A small air piston needs a cushion on each face, to end its stroke quietly.

- It sits round a hub on the piston, 20 mm in diameter and 1.6 mm high, and is glued to the flat face outside it. The hub is the hard stop and should touch only if the cushion gives way.
- It lands on a flat metal end face, usable out to 28.2 mm diameter. The cylinder's bore is 32 mm, and air enters at the bore's wall.
- The piston arrives at 80 mm/s and is then pressed on with up to 563 N.
- When the air reverses, pressure must reach the whole piston face at once, also inside the cushion.
- Grease and oil mist are present.
- 2,000 a year; no mould.

Grease and oil point to nitrile, and without a mould the simplest form is a flat ring cut from sheet on a steel-rule die.

The ring is 2 mm thick, so it stands 0.4 above the hub and takes the blow first. It is 20 mm inside, to sit round the hub, and 28 outside, which keeps it on the landing face and leaves 2 mm all round for the entering air. Its area is about 285 mm², so 563 N presses it with 2 MPa. Nitrile of 80 Shore A has a modulus of about 9 MPa, or 12 in a ring held by glue on one face, so it gives by about 0.33 mm and the hub stays just clear. At 60 Shore A it is less than half as stiff, and the hub would touch at full pressure. The order must therefore name 80 Shore A and sheet no thinner than 2 mm. As only 0.07 mm is left, press a first ring on its piston with 563 N and see that the hub stays clear before the rest are cut.

A closed ring would seal against the end face. The air would then start the piston on the outer 188 of its 804 mm² alone, with about 132 of the 563 N. A gap of 20° in the ring lets the air through to the middle, and the full face pushes from the start.

The model, in CadQuery:

```python
"""Bumper."""

import cadquery as cq

BUMPER_OD, BUMPER_T, BUMPER_VENT = 28, 2, 20  # one on each face; a gap of so many degrees lets air in under it when it is seated
HUB_D = 20

bumper = (
    cq.Workplane("XZ")
    .moveTo(HUB_D / 2, 0)
    .rect((BUMPER_OD - HUB_D) / 2, BUMPER_T, centered=False)
    .revolve(360 - BUMPER_VENT, (0, 0, 0), (0, 1, 0))
)

result = bumper
```
